- Lies between a gripper's steel saddle and the pipe that two jaws press up against it. It protects the pipe's surface and keeps it from sliding.
- Saddle: a flat plate, 90 across the pipe and 84 along it, corners rounded 6. Datum: its centre, underside.
- A sensor's plunger, 6 in diameter, comes through the saddle 28.25 from the datum along the pipe. Its tip stands 9 below the saddle, and the pipe must push it in.
- Pipes: 168 and 219 outside, steel, often oily. Force up to 1.3 kN.
- Each machine has two; 120 a year, plus spares, as they wear.

Oily steel pipe calls for nitrile rubber, which withstands oil and grips better than bare steel. Thickness follows from the plunger: 6 mm leaves its tip 3 proud, so the pipe meets the plunger first and pushes it in before it is firmly seated.

A round pipe on a flat pad touches along a line. If the rubber gives 1 mm, a 168 pipe beds in over 26 mm, and 1.3 kN on 26 × 84 mm is about 0.6 MPa.

The outline is the saddle's own, 90 × 84, so all of the steel is covered. A 10 mm hole clears the plunger by 2 all round, since rubber that bulges under load must not pinch it. The pad is flat and cut from sheet by laser without any tool, which also suits spares. It is glued on.

CAD program (build123d, mm):

```python
"""Saddle pad. Its face toward the pipe is at z = 0; the datum, the saddle's underside, is at z = 6."""

from build123d import *

GRIP_CHEEK_T = 8
JAW_T = 25
JAW_PLAY = 0.75
SADDLE = (90, 84, 8)
SADDLE_PAD_T = 6
SENSOR = (30, 30, 14)
PLUNGER_D = 6
SUB = Mode.SUBTRACT
JAW_GAP = JAW_T / 2 + JAW_PLAY
SENSOR_OUT = JAW_GAP + GRIP_CHEEK_T
t = SADDLE_PAD_T

with BuildPart() as part:
    with BuildSketch():
        RectangleRounded(*SADDLE[:2], 6)
        with Locations((0, -SENSOR_OUT - SENSOR[2] / 2)):
            Circle(PLUNGER_D / 2 + 2, mode=SUB)
    extrude(amount=t)

result = part.part
```
